A forklift's drive unit steers 90° each way. Two fixed inductive switches must see when it comes to either end, and this part is what they see. Angles are about the steering axis, with the unit straight ahead.

- It lies on the flat top of a ring gear whose tooth roots are at 138.7 mm radius.
- A motor flange, 200 mm across and 12 thick, stands on the same face.
- One M10 thread in the gear, at 125 mm radius and 270°. The screw's head is also the hard stop.
- Switches: 12 mm barrels looking down, at 125 mm radius, at 20° and 160°, faces 7 mm above the gear. They sense steel up to 4 mm away.
- 300 needed a year.

The target must reach either switch after 90° of turn. From 270° that leaves 20° to each side, so I make it a 40° sector. At each end its edge stands under the middle of the switch.

It is laser-cut from 5 mm S235, which puts its top 2 mm below the switches. No bending or machining is needed.

One screw alone would let it swing. So the inner edge is an arc of 100.2 mm radius, lying 0.2 mm from the motor's flange, and the flange keeps it from turning. The outer edge is at 137 mm, inside the tooth roots, so the cam doesn't stand out over the teeth. That leaves a band 36.8 mm wide, which spans the 12 mm switch face radially. The screw hole is 11 mm.

CAD program (build123d, mm):

```python
"""Steering cam. Lies against the motor's flange and trips a switch near each end."""

from math import cos, radians, sin
from build123d import *

MOTOR_FLANGE = (200, 12)
STEER_STOP_R = 125
CAM_T = 5
CLEAR = {3: 3.4, 4: 4.5, 5: 5.5, 6: 6.6, 8: 9, 10: 11, 12: 13.5, 16: 17.5}
Z = Vector(0, 0, 1)
DOWN = (Align.CENTER, Align.CENTER, Align.MAX)


def polar(r, angle):
    return r * cos(radians(angle)), r * sin(radians(angle))


def seat(point, out, along=None):
    """A place on a face: z points out of it, x along it."""
    return Plane(origin=point, x_dir=along, z_dir=out).location


def drill(points, out, d, depth, sink=0):
    """Plain holes into the face that looks toward out; sink is the diameter of a countersink."""
    with Locations(*[seat(p, out) for p in points]):
        Cylinder(d / 2, depth, align=DOWN, mode=Mode.SUBTRACT)
        if sink:
            Cone(0, sink / 2, sink / 2, align=DOWN, mode=Mode.SUBTRACT)


with BuildPart() as cam:
    with BuildSketch():
        Circle(STEER_STOP_R + 12)
        Circle(MOTOR_FLANGE[0] / 2 + 0.2, mode=Mode.SUBTRACT)
        Polygon((0, 0), polar(200, 250), polar(200, 290), align=None, mode=Mode.INTERSECT)
    extrude(amount=CAM_T)
    drill([(0, -STEER_STOP_R, CAM_T)], Z, CLEAR[10], CAM_T)

result = cam.part
```
